- Purpose: guard the body of a small quadcopter's camera from above, and carry the video transmitter behind it.
- Datum: the camera's tilt axis (x across, y to the rear, z up).
- Camera: body 13 wide and 13.6 high, back 4 mm behind the axis. Its side bosses are 3.8 in diameter and 14 over their faces, with M2 threads. It goes in from the front, tilts between 20 and 50 degrees upward, and must stop at 50.
- A 1.8 mm cable leaves the camera's back at x = 3, 4.2 above its middle.
- Support: two cheeks, inner faces at x = ±7.8 and 1.4 thick. Their tops lie at z = -0.9 between a step at y = 2.5 and a finger at y = 7.3. The M2 screws pass through them and clamp the tilt.
- Transmitter: 10.5 wide, 14 high, 1.2 g, on 1 mm foam tape and a 1.8 mm cable tie. In a 200 g stop it pulls with about 2.4 N.
- Volume: 100 a year.

One piece does three jobs here: guard, friction washer and bracket. A 4.4 mm wide arch stands on the cheeks, 0.2 mm clear of step and finger, and rises to 8.6 mm above the axis. A web under its crown stiffens it and stays 0.4 mm clear of the camera at the lowest tilt.

Thin ears fill the gap between camera and cheeks. Only their round pads touch the cheeks' inner faces, so the screws clamp at a known place. U-shaped seats, open to the front, guide the camera's bosses until the holes line up.

The back wall is 1.6 mm thick and carries the transmitter; a groove keeps the tie in place. A 3 mm notch gives the cable room to bend, and a ledge meets the camera's upper rear edge at 50 degrees.

It is printed in PETG, upright with supports, so the strands run along the ears instead of across them. Both ears are drilled in line.

The part in CadQuery (millimetres):

```python
"""Camera hoop. Guard over the camera. Its ears are the tilt's friction faces; it carries the upper tilt stop and the transmitter."""

import math
import cadquery as cq

M2_CLEAR = 2.2
PRINT_PLAY, LEAD_IN = 0.2, 0.3
FRAME_Z = 27
BOSS_H = 3
SPACER_H = 4.5
RECORDER_T = 1
RECORDER_Z = FRAME_Z + BOSS_H + SPACER_H
RECORDER_TOP = RECORDER_Z + RECORDER_T
STACK_WASHER_H = 1.5
MOUNT_Z = RECORDER_TOP + STACK_WASHER_H
CHEEK_IN = 7.8
CHEEK_STEP = -12.5
CHEEK_REAR_H = 11.6
TILT_Y, TILT_Z = -15, 49.5
TILT_LOW, TILT_HIGH = 20, 50
CAMERA_W, CAMERA_BOSS_D = 14, 3.8  # nano camera, 14 wide over its bosses, M2 side holes
CASE_W = 13
CASE_H = 13.6
CASE_BACK = 4
HOOP_FRONT, HOOP_W, HOOP_SPRING, HOOP_IN, HOOP_OUT = CHEEK_STEP + PRINT_PLAY - TILT_Y, 4.4, 4.2, (7, 3.4), (8.8, 4.4)
HOOP_EAR_R, HOOP_BACK, HOOP_BACK_T, HOOP_BACK_Z = 2.9, 8.5, 1.6, (-6, 3.4)
WEB_BEHIND, WEB_CLEAR = 1, 0.4
CAMERA_CABLE_X = 3
NOTCH_W, NOTCH_FLOOR, STOP_W, STOP_X = 3, -3.8, 4, -1
TIE_W = 1.8
TRANSMITTER_TIE_X, TIE_GROOVE = -4.4, 0.6


def tilted(ahead, up, angle):
    """A point of the camera, as (y, z) from the tilt axis, with the camera raised by angle."""
    a = math.radians(angle)
    return -ahead * math.cos(a) + up * math.sin(a), ahead * math.sin(a) + up * math.cos(a)


def arch(half_width, rise):
    """A solid arch with straight legs and a half-elliptic crown."""
    return (
        cq.Workplane("XZ", origin=(0, HOOP_FRONT, 0))
        .moveTo(half_width, foot)
        .lineTo(half_width, HOOP_SPRING)
        .ellipseArc(half_width, rise, 0, 180)
        .lineTo(-half_width, foot)
        .close()
        .extrude(-HOOP_W)
    )


foot = MOUNT_Z + CHEEK_REAR_H - TILT_Z
rear, low, high = HOOP_BACK + HOOP_BACK_T, *HOOP_BACK_Z
inside, outside = CASE_W / 2 + PRINT_PLAY, CHEEK_IN - PRINT_PLAY

# Arch
# The web left under the crown stiffens it against a landing on its back
lip, heel = (tilted(-behind, CASE_H / 2 + WEB_CLEAR, TILT_LOW) for behind in (WEB_BEHIND, 2 * CASE_BACK))
web = (
    cq.Workplane("YZ")
    .polyline([(HOOP_FRONT, HOOP_SPRING + HOOP_IN[1] - WEB_CLEAR), lip, heel, (heel[0], CASE_H), (HOOP_FRONT, CASE_H)])
    .close()
    .extrude(HOOP_IN[0], both=True)
)
hoop = arch(*HOOP_OUT).cut(arch(*HOOP_IN).cut(web))

# Side walls, clear of the camera and the cheeks. Only the ears' round pads touch, and the ears spring to suit
pad = cq.Solid.makeCone(
    HOOP_EAR_R, HOOP_EAR_R - 2 * LEAD_IN, CHEEK_IN - outside, cq.Vector(outside, 0, 0), cq.Vector(1, 0, 0)
)
side = (
    cq.Workplane("YZ", origin=(inside, 0, 0))
    .moveTo(0, -HOOP_EAR_R)
    .lineTo(HOOP_BACK, low)
    .lineTo(rear, low)
    .lineTo(rear, high)
    .lineTo(HOOP_FRONT, high)
    .lineTo(0, HOOP_EAR_R)
    .threePointArc((-HOOP_EAR_R, 0), (0, -HOOP_EAR_R))
    .close()
    .extrude(outside - inside)
    .union(cq.Workplane(obj=pad))
    # The camera's boss slides in from the front and stops in line with the hole
    .moveTo(-HOOP_EAR_R, 0)
    .slot2D(2 * HOOP_EAR_R + CAMERA_BOSS_D + PRINT_PLAY, CAMERA_BOSS_D + PRINT_PLAY)
    .cutBlind(CAMERA_W / 2 - inside)
    .moveTo(0, 0)
    .circle(M2_CLEAR / 2)
    .cutBlind(CHEEK_IN - inside)
)
hoop = hoop.union(side).union(side.mirror("YZ"))

# Back wall, with a notch in which the camera's cable has room to bend at the highest tilt
wall = (
    cq.Workplane("XZ", origin=(0, HOOP_BACK, 0))
    .moveTo(0, (low + high) / 2)
    .rect(2 * inside, high - low)
    .extrude(-HOOP_BACK_T)
    .moveTo(CAMERA_CABLE_X, high)
    .slot2D(2 * (high - NOTCH_FLOOR), NOTCH_W, 90)
    .cutBlind(-HOOP_BACK_T)
)
hoop = hoop.union(wall)

# Groove for the transmitter's tie
groove = (
    cq.Workplane("XY")
    .box(TIE_W + PRINT_PLAY, TIE_GROOVE, high - low, centered=(True, False, False))
    .translate((TRANSMITTER_TIE_X, HOOP_BACK, low))
)
hoop = hoop.cut(groove)

# Ledge that stops the camera at its highest tilt
upper, lower = tilted(-CASE_BACK, CASE_H / 2, TILT_HIGH), tilted(-CASE_BACK, CASE_H / 2 - 1.5, TILT_HIGH)
ledge = (
    cq.Workplane("YZ", origin=(STOP_X, 0, 0))
    .polyline([upper, lower, (HOOP_BACK, lower[1] - HOOP_BACK + lower[0]), (HOOP_BACK, upper[1])])
    .close()
    .extrude(STOP_W / 2, both=True)
)

result = hoop.union(ledge)
```
